The instrument box under an inspection robot is a bent tray of 2 mm 5052 aluminium, and it needs a front wall that closes it against dust and splashes. Inside, the tray is 166 mm wide, with 2 mm radii in its lower corners, and its sides rise 68 mm above its floor. From a point 34 mm above that floor, on the centre line: a sensor unit of about 0.8 kg, reaching 73 mm forward, has M4 threads at (±72, ±20). The flat rim of its back, 170 × 71 mm outside, beds in soft sealant on the wall and over its seams with the tray. In front of the wall, inside that unit, a circuit board sits on four self-clinching standoffs for 4.2 mm holes, at ±45 and heights -11 and 19. One cable with a 10 mm grommet passes at (-56.5, 4). 200 a year.

A flat plate, laser-cut from the tray's own alloy and thickness, is the simplest wall to weld in tight: both edges of the seam heat alike. It is TIG-welded from outside along the floor and both sides, and the bead is ground flush, because the sensor unit's rim beds over it. Then it is powder coated with the tray, with the four 4.2 mm holes masked: a coat on their walls would keep the standoffs out.

It measures 165.8 × 68 mm, so it drops between the sides with 0.1 mm each way. Its lower corners are rounded by 2 mm to follow the tray's bends, and no gap is left for the weld to bridge. The top edge ends level with the tray's sides, so one flat gasket can seal the box.

The load is small. The sensor unit's 8 N, acting about 36 mm ahead, pulls the upper screws with some 7 N over their 40 mm spacing, so 2 mm is ample. The screw holes are 4.5 mm, and all the holes come from the same laser cut as the outline.

The model, in OpenSCAD:

```openscad
// Box front.

$fn = 96;

MODULE_H = 72;
FOAM_GAP = 2;
CLEAR_4 = 4.5;  // clearance hole, ISO 273
BOARD_EDGE = 5;
MODULE_W = 170;
BOX_T = 2;
BOX_H = MODULE_H - FOAM_GAP;
FRAME_SCREW_AT = [for (x = [-72, 72], y = [-20, 20]) [x, y]];
SENSOR_L = 100;
SENSOR_W = 40;
SENSOR_Z = -32;
SENSOR_LEAD_X = 56.5;

function grid(length, width, about = [0, 0]) =
    [for (a = [-1, 1], b = [-1, 1]) about + [a * length / 2, b * width / 2]];

SENSOR_AT = [0, SENSOR_Z + MODULE_H / 2];
SENSOR_LEAD_AT = [-SENSOR_LEAD_X, SENSOR_Z + MODULE_H / 2];
SENSOR_FEET = grid(SENSOR_L - 2 * BOARD_EDGE, SENSOR_W - 2 * BOARD_EDGE, SENSOR_AT);

module drill(points, d) {
    for (p = points)
        translate(p)
            circle(d = d);
}

// End wall, welded into the tray along the floor and both sides; y counts from 34 above that floor,
// x to the right as seen from outside, and z = 0 is its outside.
module box_back_outline() {
    half = MODULE_W / 2 - BOX_T - 0.1;
    low = BOX_T - MODULE_H / 2;
    high = BOX_H - MODULE_H / 2;
    hull() {
        for (x = [-1, 1])
            translate([x * (half - BOX_T), low + BOX_T])
                circle(r = BOX_T);
        translate([-half, low + BOX_T])
            square([2 * half, high - low - BOX_T]);
    }
}

translate([0, 0, -BOX_T])
    linear_extrude(BOX_T)
        difference() {
            box_back_outline();
            drill(SENSOR_FEET, 4.2);
            drill([SENSOR_LEAD_AT], 10);
            drill(FRAME_SCREW_AT, CLEAR_4);
        }
```
